This is the floor of a camera quadcopter's frame, used outdoors in dry weather, 10,000 a year; each motor lifts with 24 N, 215 mm out, and 30 N hangs under the middle. From the rotors' centre (x across, y rearward), four 18 mm wide arms lie on it at 37.6° to x, each with M3 screws 13 and 34 mm out and 3 mm dowels, fixed in the plate, at 7 and 28; 6 mm pillars take M3 screws at x ±17, y −124, −50, 50 and 138. Size 2.2 tapping screws pass at (±22.5, −109) for brackets that cover the front edge at y −132, and at (±10, 132) for a tail holder; a transmitter needing air from below has four M3 screws, 30.5 mm square, round y 88, parts are taped down at y 41 to 62 and at (−6, 122), and a cable tie passes at (−11, −48) and (−1, −48).

Everything here is a place on one flat face, so the plate is routed from 2.5 mm 6061-T6 sheet, with the dowel holes reamed to 2.98 mm for a press fit. Each arm's two dowels are 21 mm apart and hold its angle, while the screws only clamp.

The width follows the neighbours. Along the body 46 mm is enough: the pillars reach x 20, which leaves 3 mm outside them. At the arms it widens to 67 mm, because the outer arm screws lie at x 27. At the nose it is 53 mm wide; at 46 the bracket screws at x 22.5 would break through the edge, and now they keep 2.8 mm.

The front bay carries nothing between its pillars, so I cut two groups of triangular windows there and leave 4 mm diagonal webs against twisting. A 20 mm square window lets air up to the transmitter. The floor stays whole where parts are taped down.

The model, in CadQuery:

```python
"""Bottom plate."""

import math
import cadquery as cq

MOTOR_X, MOTOR_Y = 170, 131
ARM_ANGLE = math.degrees(math.atan2(MOTOR_Y, MOTOR_X))
CORNERS = [(-1, -1), (1, -1), (1, 1), (-1, 1)]  # the pilot's front right, front left, rear left, rear right
M3_CLEAR = 3.2
TAPPING_CLEAR = 2.4
ARM_SCREWS, ARM_DOWELS = (13, 34), (7, 28)  # along the arm
DOWEL_D = 3
DOWEL_PRESS = 0.02
BRACE_AT = 62
BOTTOM_T, BOTTOM_W, BOTTOM_Y = 2.5, 46, (-132, 148)
EAR_X, EAR_Y = 33.5, (14, 27)  # the plate widens under the arm roots
NOSE_W, NOSE_Y = 53, -102  # the plate widens under the front brackets
CLAMP_WAIST = 25
STANDOFF_X, STANDOFF_YS = 17, (-124, -50, 50, 138)
STANDOFFS = [(side * STANDOFF_X, y) for y in STANDOFF_YS for side in (-1, 1)]
TRUSS_YS, TRUSS_W, TRUSS_L, TRUSS_WEB = (-104, -68), 32, 30, 4
POD_TIE, POD_TIE_SPAN = (-6, -48), 10  # holds the pod's leads to the bottom plate
CHEEK_SCREW = (22.5, -109)
TAIL_SCREW = (10, 132)
STACK = 30.5
STACK_HOLES = [(x * STACK / 2, y * STACK / 2) for x, y in CORNERS]
VTX_Y = 88


def polar(r, angle):
    return r * math.cos(math.radians(angle)), r * math.sin(math.radians(angle))


def outline(points):
    """A closed wire through rounded corners (u, v, radius)."""
    path = None
    for k, (u, v, radius) in enumerate(points):
        here = cq.Vector(u, v)
        back, on = ((cq.Vector(q[0], q[1]) - here).normalized() for q in (points[k - 1], points[(k + 1) % len(points)]))
        half = back.getAngle(on) / 2
        run = radius / math.tan(half)
        start, end = here + back * run, here + on * run
        middle = here + (back + on).normalized() * (radius / math.sin(half) - radius)
        if path is None:
            path = cq.Workplane("XY").moveTo(start.x, start.y)
        else:
            path = path.lineTo(start.x, start.y)
        path = path.threePointArc((middle.x, middle.y), (end.x, end.y))
    return path.close()


def both_sides(half):
    """The corners of an outline that is symmetric about its v axis."""
    return half + [(-p[0], *p[1:]) for p in reversed(half)]


ARM_HOLES, DOWEL_HOLES = ([(x * polar(s, ARM_ANGLE)[0], y * polar(s, ARM_ANGLE)[1]) for x, y in CORNERS for s in along] for along in (ARM_SCREWS, ARM_DOWELS))
BRACE_HOLES = [(x * polar(BRACE_AT, ARM_ANGLE)[0], y * polar(BRACE_AT, ARM_ANGLE)[1]) for x, y in CORNERS]
POD_TIE_HOLES = [(POD_TIE[0] + side * POD_TIE_SPAN / 2, POD_TIE[1]) for side in (-1, 1)]
VTX_HOLES = [(x, VTX_Y + y) for x, y in STACK_HOLES]
FOOT_HOLES = [(side * x, y) for x, y in (CHEEK_SCREW, TAIL_SCREW) for side in (1, -1)]


def truss():
    """Four triangular windows round a cross of webs."""
    w, l = TRUSS_W / 2, TRUSS_L / 2
    dx, dy = (TRUSS_WEB / 2 * math.hypot(w, l) / v for v in (l, w))
    sides = [outline([(s * dx, 0, 2), (s * w, -l + dy, 2), (s * w, l - dy, 2)]) for s in (-1, 1)]
    return sides + [outline([(0, s * dy, 2), (-w + dx, s * l, 2), (w - dx, s * l, 2)]) for s in (-1, 1)]


w, (nose, tail) = BOTTOM_W / 2, BOTTOM_Y
ear = [(EAR_X, EAR_Y[0], 6), (EAR_X, EAR_Y[1], 6), (w, EAR_Y[1] + 16, 10)]
plate = outline(both_sides([(NOSE_W / 2, nose, 3), (NOSE_W / 2, NOSE_Y, 6), (w, NOSE_Y + 8, 6), *[(x, -y, r) for x, y, r in reversed(ear)], (CLAMP_WAIST, 0, 6), *ear, (w, tail, 8)])).extrude(BOTTOM_T)
for window in truss():
    cutter = window.extrude(BOTTOM_T)
    for y in TRUSS_YS:
        plate = plate.cut(cutter.translate((0, y, 0)))
# air for the transmitter
plate = plate.cut(cq.Workplane("XY", origin=(0, VTX_Y, 0)).rect(20, 20).extrude(BOTTOM_T).edges("|Z").fillet(4))
plate = (
    plate.faces(">Z").workplane(origin=(0, 0, 0))
    .pushPoints(ARM_HOLES + STANDOFFS + VTX_HOLES + POD_TIE_HOLES).hole(M3_CLEAR)
    .pushPoints(DOWEL_HOLES).hole(DOWEL_D - DOWEL_PRESS)
    .pushPoints(FOOT_HOLES).hole(TAPPING_CLEAR)
)

result = plate
```
